A 125 mm wafer, its flat 58.8 mm from the axis, is to be held by 65 kPa of suction while it spins at up to 10,000 rpm. Wanted is the rotating plate under it, 200 a year; no metal may touch the wafer. Depths count down from the wafer's back.

A steel bushing, 20.1 mm across, is pressed in from below and spans 3.3 to 18.5 mm. On it sits a hollow screw, head 6.5 mm across and 3 mm high, which brings the suction. An FKM ring of 89 mm bore, 2 mm cord and 1.7 g seals the edge. Below, a fixed bowl collar of 44 mm bore tops out at 7 mm; inside it a fixed 30 mm nose rises to 16.5 mm from a shoulder at 21 mm, which needs cover from liquid. A wafer 1 mm off centre pulls sideways with 20 N. Photoresist and isopropanol wet the part.

Friction must beat 20 N. With the ring's crest on a 93 mm circle, suction presses with 440 N, and a coefficient of 0.1 gives 44 N. The disc is 100 mm across, so the wafer overhangs it even at the flat.

Acetal is kind to the wafer and resists both liquids. It is turned, then the grooves are milled.

- **Ring seat:** at 10,000 rpm the ring is thrown outward with 87 N. The outer wall therefore leans inward at 24 degrees and wedges it down. The seat is 1.83 mm deep, so the ring stands 0.17 mm proud.
- **Grooves:** eight radial ones, 0.3 mm deep, lead from the 7 mm screw recess to seven circles, the outermost at 41.6 mm radius.
- **Hub:** 40 mm outside, 2 mm clear of the collar. Its skirt, 32 mm inside, overlaps the fixed nose by 3 mm to keep liquid off.
- **Bore:** 20 mm, a 0.1 mm press on the bushing.

CAD program (build123d, mm):

```python
"""Chuck. Heights count up from a level 26 mm below the wafer's back."""

import math
from build123d import *

EDGE = 0.5
CHUCK_D = 100
CHUCK_T = 4.5
FACE_Z = 26
LIP_DROP, LIP_R, UNDER_R = 0.4, 2, 0.8
PLATFORM_D = 91
SEAT_DEPTH = 1.83
SEAT_W, DOVETAIL, SEAT_R = 1.85, 24, 0.1  # half dovetail: the lip overhangs the ring and wedges it down at speed
SEAT_MOUTH_D = PLATFORM_D + 2 * SEAT_W
SEAT_FLOOR_D = SEAT_MOUTH_D + 2 * (SEAT_DEPTH - LIP_DROP) * math.tan(math.radians(DOVETAIL))
CIRCLES, CIRCLE_R, CIRCLE_PITCH, CIRCLE_DEPTH = 7, 8, 5.6, 0.25
RADIALS, RADIAL_DEPTH, GROOVE_R = 8, 0.3, 0.5  # evenly spaced
CIRCLE_RADII = [CIRCLE_R + i * CIRCLE_PITCH for i in range(CIRCLES)]
RECESS_D, RECESS_DEPTH = 7, 3.3
HUB_D, HUB_R, HUB_Z, HUB_BORE, SKIRT_BORE, SKIRT_END = 40, 1, 11, 20, 32, 6.5
BUSHING_TOP = FACE_Z - RECESS_DEPTH
CUT = Mode.SUBTRACT


def rod(d, z0, z1, mode=Mode.ADD):
    """A cylinder between two heights."""
    with Locations((0, 0, (z0 + z1) / 2)):
        Cylinder(d / 2, abs(z1 - z0), mode=mode)


def taper(d0, z0, d1, z1, mode=Mode.ADD):
    """A cone that rises from z0 to z1."""
    with Locations((0, 0, (z0 + z1) / 2)):
        Cone(d0 / 2, d1 / 2, z1 - z0, mode=mode)


def rims(builder, *places):
    """The circular edges at these (diameter, height)."""
    return [e for e in builder.edges().filter_by(GeomType.CIRCLE) for d, z in places if abs(e.radius - d / 2) + abs(e.arc_center.Z - z) < 1e-4]


lip, under = FACE_Z - LIP_DROP, FACE_Z - CHUCK_T
with BuildPart() as chuck:
    rod(CHUCK_D, under, lip)
    taper(SEAT_FLOOR_D, FACE_Z - SEAT_DEPTH, SEAT_MOUTH_D, lip, CUT)
    rod(PLATFORM_D, under, FACE_Z)
    rod(HUB_D, SKIRT_END, under)
    rod(SKIRT_BORE, SKIRT_END, HUB_Z, CUT)
    rod(HUB_BORE, HUB_Z, BUSHING_TOP, CUT)
    Hole(RECESS_D / 2)
    fillet(rims(chuck, (SEAT_MOUTH_D, lip), (SEAT_FLOOR_D, FACE_Z - SEAT_DEPTH)), SEAT_R)
    fillet(rims(chuck, (CHUCK_D, lip)), LIP_R)
    fillet(rims(chuck, (CHUCK_D, under)), UNDER_R)
    fillet(rims(chuck, (HUB_D, under)), HUB_R)
    chamfer(rims(chuck, (HUB_D, SKIRT_END), (HUB_BORE, HUB_Z)), EDGE)
    with BuildSketch(Plane.XZ):  # circular vacuum grooves
        with Locations(*[(r, FACE_Z + GROOVE_R - CIRCLE_DEPTH) for r in CIRCLE_RADII]):
            Circle(GROOVE_R)
    revolve(axis=Axis.Z, mode=CUT)
    with Locations((0, 0, FACE_Z + GROOVE_R - RADIAL_DEPTH)):  # radial grooves, from the screw's recess to the last circle
        with PolarLocations(CIRCLE_RADII[-1] / 2, RADIALS):
            Cylinder(GROOVE_R, CIRCLE_RADII[-1], rotation=(0, -90, 0), mode=CUT)
        with PolarLocations(CIRCLE_RADII[-1], RADIALS):
            Sphere(GROOVE_R, rotation=(0, -90, 0), mode=CUT)

result = chuck.part
```
